- Front half of a tilting camera housing on a small drone; it holds lens and window.
- Datum: tilt axis at mid-width; x left, y aft, z up. The lens looks toward -y, its axis at x 2.7.
- Window: glass, 12.4 x 0.5 mm, inner face at y -13.2.
- Camera module: 10 mm bezel just behind the glass; sensor board's front face at y -3.4. Two slots in the board, 1.06 x 1.4 mm, at x 2.7, z 5.9 and x 3.9, z -5.9.
- Tilt motor's rotor: 14 mm across, from x -9.5 to -5.0; glued and keyed to the rear half.
- Bearing: 8 mm outside, from x 9.3 to 11.3.
- Rear half: joins at y 0, with 3.15 mm pockets 0.8 deep and 1.7 mm holes at x -2.4, z ±4.9.
- Screws: two, thread-forming, 1.4 x 5 mm, put in from behind; their heads seat at y 2.0.
- Fixed cheeks at x ±11.6.
- Loads: 1.5 mN·m from the motor and 10 g landings.
- Needed: 20,000 a year.

Everything inside has to line up with the lens, so this half locates the module. The rear half closes it and takes the motor's torque, which reaches this half through the screwed bosses. It is moulded in PC-ABS, drawn along the lens, which needs no slides.

The body is half a barrel 17.8 mm across and 22.3 mm long. Its ends are coned for draft, and clear the cheeks by 0.5 mm at the rotor and 0.35 mm at the bearing. Half-round seats take the rotor and the bearing. A 14.2 mm snout reaches forward to y -13.8, so the glass lies 0.1 mm behind its rim and is spared when the camera is set face down.

Two ribs square the sensor board at y -3.4, and a 1 mm peg on each enters a slot. One peg is 1.2 mm out of line, so the module fits only one way up.

The two screw bosses stand 0.8 mm past the joint and enter the rear half's pockets. They register the halves before the screws bite.

CAD program (CadQuery, mm):

```python
"""Camera front."""

from math import radians, tan
import cadquery as cq

WALL = 1.0
PILOT_D = 1.1
BOSS_D = 3.0
BARREL_R, BARREL_X, LENS_X, SNOUT_R, SNOUT_Y, SNOUT_BLEND = 8.9, 11.3, 2.7, 7.1, -13.8, 2.5
GLASS_D, GLASS_T, BEZEL_D = 12.4, 0.5, 10
CAMERA_SCREW = (-2.4, 4.9)
LENS_Y, SENSOR_DEPTH, SENSOR_PEGS, PEG_D = SNOUT_Y + GLASS_T + 0.1, 9.8, [(0, 5.9), (1.2, -5.9)], 1.0  # one peg is offset, so the module fits one way only
SERVO_R = 7
IDLER = (5, 8, 2)
BOTH = (1, -1)


def slope(angle):
    return tan(radians(angle))


def block(x0, x1, y0, y1, z0, z1):
    return cq.Workplane("XY", origin=(x0, y0, z0)).box(x1 - x0, y1 - y0, z1 - z0, centered=False)


def post(plane, high, d, draft=0.0):
    """A round post of diameter d on a plane; it grows with height by the draft."""
    if draft:
        solid = cq.Solid.makeCone(d / 2, d / 2 + high * slope(draft), high)
    else:
        solid = cq.Solid.makeCylinder(d / 2, high)
    return cq.Workplane(obj=solid.moved(cq.Location(plane)))


def turned(points):
    """A solid of revolution about x through points (radius, x)."""
    return cq.Workplane("XY").polyline([(x, r) for r, x in points]).close().revolve(360, (0, 0, 0), (1, 0, 0))


def along_y(x, z, y0, y1, d, draft=0.0):
    return post(cq.Plane((x, y0, z), (0.6, 0, -0.8), (0, y1 - y0, 0)), abs(y1 - y0), d, draft)


def along_x(y, z, x0, x1, d, draft=0.0):
    return post(cq.Plane((x0, y, z), (0, 0.8, -0.6), (x1 - x0, 0, 0)), abs(x1 - x0), d, draft)


def barrel_room():
    """From the right: the tilt rotor's seat, the camera's room, a shoulder and the idler bearing's seat."""
    seat, room, bearing = SERVO_R + 0.03, BARREL_R - WALL, BARREL_X - IDLER[2]
    return turned([(0, -13), (seat, -13), (seat, -5.5), (room, -5.4), (room, 8.0), (IDLER[1] / 2 - 0.55, 8.35), (IDLER[1] / 2 - 0.55, bearing), (IDLER[1] / 2, bearing), (IDLER[1] / 2, 13), (0, 13)])


def barrel_ends():
    """The barrel's ends, coned a little for draft."""
    return turned([(0, -BARREL_X), (3, -BARREL_X), (18, 0.8 - BARREL_X), (18, BARREL_X - 0.8), (3, BARREL_X), (0, BARREL_X)])


def camera_screws():
    return [(CAMERA_SCREW[0], s * CAMERA_SCREW[1]) for s in BOTH]


def snout_room(grow=0.0):
    return along_y(LENS_X, 0, LENS_Y + WALL - grow, 1, 2 * (SNOUT_R - WALL - 0.1 + grow), 0.8)


def sensor_rib(x, z):
    """A rib from the lens to the sensor's seat, narrowing by its draft."""
    inset = SENSOR_DEPTH * slope(0.55)
    return (
        cq.Workplane("ZX", origin=(LENS_X + x, LENS_Y, z * 1.2))
        .rect(3.9, 1.4)
        .workplane(offset=SENSOR_DEPTH)
        .rect(3.9 - 2 * inset, 1.4 - 2 * inset)
        .loft(ruled=True)
    )


def make_camera_front():
    front = (
        along_x(0, 0, -16, 18, 2 * BARREL_R)
        .rotate((0, 0, 0), (1, 0, 0), -120)
        .union(along_y(LENS_X, 0, SNOUT_Y, -1, 2 * SNOUT_R, 0.8))
    )
    front = front.edges("%BSPLINE").fillet(SNOUT_BLEND)
    front = front.edges("<Y").chamfer(0.2)
    front = (
        front.intersect(barrel_ends())
        .cut(block(-20, 20, 0, 20, -20, 20))
        .cut(barrel_room())
        .cut(snout_room().intersect(block(-20, 8.2, -20, 2, -20, 20)))
    )

    inside, seat = along_x(0, 0, -9, 9, 2 * BARREL_R - WALL).union(snout_room(WALL / 2)), LENS_Y + SENSOR_DEPTH
    for x, z in camera_screws():
        front = front.union(along_y(x, z, 0.8, SNOUT_Y, BOSS_D, 0.6).intersect(inside))
    # two ribs square the module's board, and their pegs clock it
    for x, z in SENSOR_PEGS:
        front = front.union(sensor_rib(x, z).intersect(inside))
    for x, z in SENSOR_PEGS:
        front = front.union(along_y(LENS_X + x, z, seat - 0.2, seat + 1.3, PEG_D, -1))

    front = front.cut(along_y(LENS_X, 0, SNOUT_Y - 1, LENS_Y, GLASS_D + 0.1))
    front = front.cut(along_y(LENS_X, 0, SNOUT_Y, SNOUT_Y + 2, BEZEL_D + 0.1))
    for x, z in camera_screws():
        front = front.cut(along_y(x, z, 1, -3.55, PILOT_D + 0.04, -0.55))
    return front


result = make_camera_front()
```
